- The turning table of a disc carousel, which brings six stacks in turn to a pickup point.
- Datum: its vertical axis. The hub below has an 80 mm face with a 53.95 mm spigot 10 mm high, four M6 threads on a 67 mm circle and one 6 mm pin on the same circle, midway between two threads and, seen from above, midway between two spindles.
- Six spindles stand on a 160 mm radius at equal angles. Each has a 112 mm base and a 13.9 mm pilot, 11 mm long, and is lifted out by hand.
- A spindle's tip is 345 mm above the table and may stray by no more than 1.1 mm from all causes.
- A column's side is 257 mm from the axis. At half of the tables a lift's fork also rises past the rim, and its screw heads come to 232 mm from the axis.
- Load: 45 N a spindle, some stations empty.
- 24 a year.

The spindle's tip decides the thickness, as any tilt of the table is multiplied over 345 mm. Taking a 160 mm wide strip from the hub to one station, 45 N on 120 mm tilts a 12 mm plate by 0.0002 rad, or 0.07 mm at the tip. At 6 mm it would be eight times that, half of all the room. Twelve millimetres also hold the whole 11 mm pilot.

The diameter is 460 mm. The bases reach 216 mm from the axis, so the 230 mm rim supports them fully and still passes the column by 27 mm and the fork's screw heads by 2 mm. It can't be made larger.

I rout it from 6061 tooling plate, which comes flat, then bore it on the mill: 54 mm for the spigot and six reamed 14 mm holes, so the pilots drop in by hand. A reamed 6 mm hole sets the stations' angle to the hub. It is anodised.

The part in build123d (millimetres):

```python
"""Dial."""

from collections import namedtuple
from functools import cache
from math import cos, radians, sin, tan
from build123d import *

PILOT_D = 14
DIAL_D = 460
DIAL_T = 12
STATIONS, STATION_R, FIRST_STATION = 6, 160, 30
HUB_SPIGOT = 54
HUB_PCD = 67
Metric = namedtuple("Metric", "pitch clear head key flats nut")
METRIC = {3: Metric(0.5, 3.4, 5.5, 2.5, 5.5, 2.4), 4: Metric(0.7, 4.5, 7, 3, 7, 3.2), 5: Metric(0.8, 5.5, 8.5, 4, 8, 4.7),
          6: Metric(1, 6.6, 10, 5, 10, 5.2), 8: Metric(1.25, 9, 13, 6, 13, 6.8), 10: Metric(1.5, 11, 16, 8, 16, 8.4),
          12: Metric(1.75, 13.5, 18, 10, 18, 10.8), 16: Metric(2, 17.5, 24, 14, 24, 14.8)}
DRILL_POINT, LEAD_IN = 140, 0.5
UP = (0, 0, 1)
CUT = Mode.SUBTRACT
Drilling = namedtuple("Drilling", "kind d at face depth through sink seat pitch")


def on(point, face=UP):
    """A place at the point, with z along the face's normal."""
    return Plane(origin=point, z_dir=face).location


def level(points, z):
    return [(x, y, z) for x, y in points]


def polar(d, count, start=0):
    return [(d / 2 * cos(radians(start + 360 * k / count)), d / 2 * sin(radians(start + 360 * k / count))) for k in range(count)]


def spun(profile):
    """The solid that a profile of (radius, z) sweeps about z."""
    return Solid.revolve(Face(Wire.make_polygon([(r, 0, z) for r, z in profile])), 360, Axis.Z)


def drill(p, kind, d, points, face, depth, through=False, sink=0, seat=None, pitch=0, tip=DRILL_POINT):
    """Holes into the face with that normal. sink: the countersink's diameter; seat: a counterbore's diameter and depth."""
    r = d / 2
    if seat:
        profile = [(seat[0] / 2, 0), (seat[0] / 2, -seat[1]), (r, -seat[1])]
    else:
        profile = [(sink / 2, 0), (r, r - sink / 2)] if sink else [(r, 0)]
    profile.append((r, -depth))
    floor = depth
    if not through and kind != "flat":
        core, further = {"tap": (r - pitch / 2, 2 * pitch), "ream": (r - 0.1, 1), "drill": (r, 0)}[kind]
        profile += [(core, -depth), (core, -depth - further)] if further else []
        floor += further + core / tan(radians(tip / 2))
    cutter = spun([(0, 0), *profile, (0, -floor)])
    add([on(point, face) * cutter for point in points], mode=CUT)
    p.holes = getattr(p, "holes", []) + [Drilling(kind, d, point, face, depth, through, sink, seat, pitch) for point in points]


def cleared(p, m, points, face, depth, counterbore=0, countersunk=False):
    seat = (round(METRIC[m].head + 1.25), counterbore) if counterbore else None
    drill(p, "drill", METRIC[m].clear, points, face, depth, True, 2.24 * m * countersunk, seat)


def reamed(p, d, points, face, depth, through=False):
    drill(p, "ream", d, points, face, depth, through, d + 2 * LEAD_IN)


def done(p, outline=None):
    """The finished solid, which carries its features for the machine programs."""
    part = p.part
    for feature in ("holes", "slots", "flanges", "outside", "inside", "keyway", "stock", "threads"):
        setattr(part, feature, getattr(p, feature, []))
    part.outline = outline and outline.sketch.face()
    part.threads = part.threads + [{"male": False, "d": h.d, "pitch": h.pitch, "from": list(h.at), "to": list(Vector(h.at) - Vector(h.face) * h.depth)}
                                   for h in part.holes if h.kind == "tap"]
    return part


HUB_SCREWS = polar(HUB_PCD, 4, 15)
HUB_DOWEL = polar(HUB_PCD, 1, 60)
STATION_AT = polar(2 * STATION_R, STATIONS, FIRST_STATION)


@cache
def make_dial():
    with BuildPart() as p:
        with BuildSketch() as outline:
            Circle(DIAL_D / 2)
        extrude(amount=DIAL_T)
        drill(p, "flat", HUB_SPIGOT, [(0, 0, DIAL_T)], UP, DIAL_T, True, HUB_SPIGOT + 2 * LEAD_IN)
        reamed(p, PILOT_D, level(STATION_AT, DIAL_T), UP, DIAL_T, True)
        cleared(p, 6, level(HUB_SCREWS, DIAL_T), UP, DIAL_T)
        reamed(p, 6, level(HUB_DOWEL, DIAL_T), UP, DIAL_T, True)
    return done(p, outline)


result = make_dial()
```
